Needed: 150 hinge pins a year for the tilting head of an outdoor vacuum lifter. The pin passes through reamed 16 mm holes in the two 5 mm sides of a frame, whose outer faces are 210 mm apart. Between them it carries four bronze bushes with a 15.96 mm bore, each 10.5 mm long, centred 57 and 94 mm either side of the middle. The bushes must turn on the pin, and the pin must not turn in the frame or creep out endwise. It has to go in and come out from one side. A flat load puts 6.3 kN on it, square to its length.

If the four bushes share evenly, each end carries 3,150 N at the frame. The moment between the inner bushes is 3,150 × 8.25 + 1,575 × 37.5 = 85 Nm. On a 15.9 mm pin that is 215 MPa, so I choose 42CrMo4, quenched and tempered. Its yield point of at least 750 MPa keeps a good reserve at twice the load.

The pin is turned from bright bar, ground to 15.88 mm, then zinc plated against rust, which brings it to 15.9 mm. That runs in the bushes with 0.06 mm of play and slides through the 16 mm holes. It has no head, so it goes in from either side.

Each end has an M10 thread, 21 mm deep, for a bolt and a wide pair of wedge-lock washers, which keep the short bolt from working loose. The length is 209.8 mm, so each end lies 0.1 mm below the frame's outer face. The washers therefore clamp the frame, which keeps the pin from turning. Chamfers of 0.5 mm help it through the bushes.

The part in FreeCAD (millimetres):

```python
"""Tilt pin. It stands on one end at z = 0, so its middle, from which the bushes are placed, lies at z = 104.9."""

import FreeCAD as App
import Part
from FreeCAD import Vector
from math import radians, tan

CORE = {3: 2.5, 4: 3.3, 5: 4.2, 6: 5, 8: 6.8, 10: 8.5}  # tap drills
PIN_D, PIN_PLAY, PIN_THREAD = 16, 0.1, 10
PIN_RECESS = 0.1  # the pin ends below each rail's face, so its bolts clamp the rails and only the bushes turn on it
CHANNEL_W = 210
UP = Vector(0, 0, 1)
DOWN = Vector(0, 0, -1)


def tapped(at, way, size, depth, thread):
    """A tapped hole, as the solid to cut away."""
    r = CORE[size] / 2
    point = r / tan(radians(118 / 2))
    core = Part.makeCylinder(r, depth, at, way)
    tip = Part.makeCone(r, 0, point, at + way * depth, way)
    mouth = Part.makeCylinder(size / 2, thread, at, way)
    return core.fuse(tip).fuse(mouth).removeSplitter()


LEAD_IN = 0.5
PIN_L = CHANNEL_W - 2 * PIN_RECESS
PIN_HOLES = [tapped(Vector(0, 0, z), way, PIN_THREAD, 26, 21) for z, way in ((0, UP), (PIN_L, DOWN))]

r = (PIN_D - PIN_PLAY) / 2
pin = Part.makeCylinder(r, PIN_L)
pin = pin.makeChamfer(LEAD_IN, [e for e in pin.Edges if isinstance(e.Curve, Part.Circle)])
for hole in PIN_HOLES:
    pin = pin.cut(hole)

result = pin
Part.show(result)
```
